This ring joins an output bearing to a strain wave gear and carries the whole drive in its housing. Datum: the face against the bearing's outer ring; distances run rearward.

- Bearing outer ring: 111.99 mm across, ahead of the datum, to be centred.
- Gear's fixed spline: its face at 28 mm, with a pilot 89.99 mm across and 3 mm long that points forward and needs a 1 mm O-ring. The turning cup inside is 82 mm across.
- Twelve M5 screws pass through everything on a 100 mm circle, from 0°. A 3 mm pin at 15° on that circle clocks the spline.
- Housing: a 130 mm bore down to a ledge at 4 mm, then a 113.2 mm bore to be sealed with 2 mm cord. The ledge has twelve M4 threads on a 122 mm circle, from 15°, and a 3 mm pin hole at 180°.

Peak torque is 350 N m. Grease inside, 1,000 a year.

Bearing and gear have to share one axis, so one turned piece holds both. I turn it from a 6061-T6 slug, which is stiff enough at this section and light.

The body is 112 mm outside and 90 mm inside, which leaves 4 mm round the cup. A 129.92 mm flange, 6 mm thick, sits on the housing's ledge. It reaches 2 mm ahead of the datum, and that rim centres the bearing. At the far end the bore takes the spline's pilot, with a small step for its O-ring.

Twelve M4 screws hold the torque by friction: 12 × 5 kN × 0.15 × 61 mm = 549 N m against 350. The groove for the housing's O-ring has a 110 mm floor, which leaves 2.25 mm of metal outside the M5 holes. Flange sealant on the bearing's face and under the M5 heads keeps the grease out of those holes. The M4 threads run right through the ledge, so their screws go in with a thread locker that also seals. Both pins are pressed into this ring, so the neighbours can only go on one way.

The model, in OpenSCAD:

```openscad
// Large gear ring. Holds the output bearing and the circular spline in line, and carries the cartridge, which is the whole drive, in its housing.
//
// z runs rearward from the housing's front face; the brief's datum lies at z = 14.

$fn = 96;
eps = 0.05;

SEAM_GAP = 0.5;  // between a housing and the link that its joint turns
SEAM_PLAY = 0.08;
PIN_PRESS = 0.02;
KEY_PIN = 3;
CLEAR_4 = 4.5;  // clearance holes for M4 and M5
CLEAR_5 = 5.5;
CORD_GROOVE = 2.5;
CORD_ROOM = 1.6;
// round the cartridge in the ledge's bore, and from the ledge's face to the gear ring's O-ring
LEDGE_GAP = 0.6;
LEDGE_LAND = 3;
// in cords: the room for the O-ring on each of a circular spline's pilots
GLAND_DEPTH = 0.75;
GLAND_LENGTH = 1.3;

// the arm's base and shoulder joints
d = 140;
socket = 16;
socket_wall = 5;
plate = 6;
roller_d = 112;
roller_w = 25.5;
mount_t = 6;
mount_screws = 12;
mount_r = 61;
spline_w = 14;
pilot_d = 90;
pilot_cord = 1;
cup = 28;
stack_screws = 12;
stack_r = 50;
stack_pin_l = 30;
plate_t = 7.5;

// radii, and the stations along the joint's axis
r = d / 2;
spigot_r = r - socket_wall;
ledge_r = roller_d / 2 + LEDGE_GAP;
z_spigot = -SEAM_GAP - socket;
z_roller = z_spigot + plate - 1;
z_flex = z_roller + roller_w;
z_mount = z_flex - 2;
z_ledge = z_mount + mount_t;
z_spline = z_flex + cup;
z_plate = z_spline + spline_w;
z_case = z_plate + plate_t;
z_stack_pin = (z_spline + z_case - stack_pin_l) / 2;

function xy(p) = [p[0], p[1]];

// The corners [r, z] of a profile; a third number chamfers that corner.
function broken(profile) =
    let (n = len(profile))
    [for (i = [0 : n - 1])
        let (here = profile[i], at = xy(here),
             before = xy(profile[(i + n - 1) % n]), after = xy(profile[(i + 1) % n]))
        each len(here) == 2
            ? [at]
            : [for (other = [before, after]) at + (other - at) * here[2] / norm(other - at)]];

// Places on a bolt circle.
module circle_of(count, r, start) {
    for (n = [0 : count - 1])
        rotate(start + 360 * n / count) translate([r, 0, 0]) children();
}

module drill(d, z0, z1) {
    translate([0, 0, z0]) cylinder(d = d, h = z1 - z0);
}

// From the spline's face into the bore that takes its pilot: a step for the O-ring.
gland_r = pilot_d / 2 + GLAND_DEPTH * pilot_cord;
gland_floor = z_spline - GLAND_LENGTH * pilot_cord;

flange = spigot_r - SEAM_PLAY / 2;
body = roller_d / 2;
bore = pilot_d / 2;

gear_ring_profile = [
    [bore, z_flex, 0.3], [body, z_flex], [body, z_mount, 0.3], [flange, z_mount, 0.3], [flange, z_ledge, 0.6],
    [body, z_ledge], [body, z_spline, 0.5],
    [gland_r, z_spline, 0.25], [gland_r, gland_floor], [bore, gland_floor],
];

// For the gear ring's O-ring, which seals in the ledge's bore.
module ledge_groove() {
    floor_r = ledge_r - CORD_ROOM;
    translate([floor_r, z_ledge + LEDGE_LAND]) square([r - floor_r, CORD_GROOVE]);
}

difference() {
    rotate_extrude($fn = 360)
        difference() {
            polygon(broken(gear_ring_profile));
            ledge_groove();
        }

    circle_of(stack_screws, stack_r, 0)
        drill(CLEAR_5, z_flex - eps, z_spline + eps);

    circle_of(mount_screws, mount_r, 180 / mount_screws)
        drill(CLEAR_4, z_mount - eps, z_ledge + eps);

    // Clocks the cartridge in its housing.
    translate([-mount_r, 0, 0])
        drill(KEY_PIN - PIN_PRESS, z_mount - eps, z_ledge + eps);

    // Its pin stands in the gear ring, and clocks the circular spline, the bearing plate and the motor case.
    rotate(180 / stack_screws) translate([stack_r, 0, 0])
        drill(KEY_PIN - PIN_PRESS, z_stack_pin, z_spline + eps);
}
```
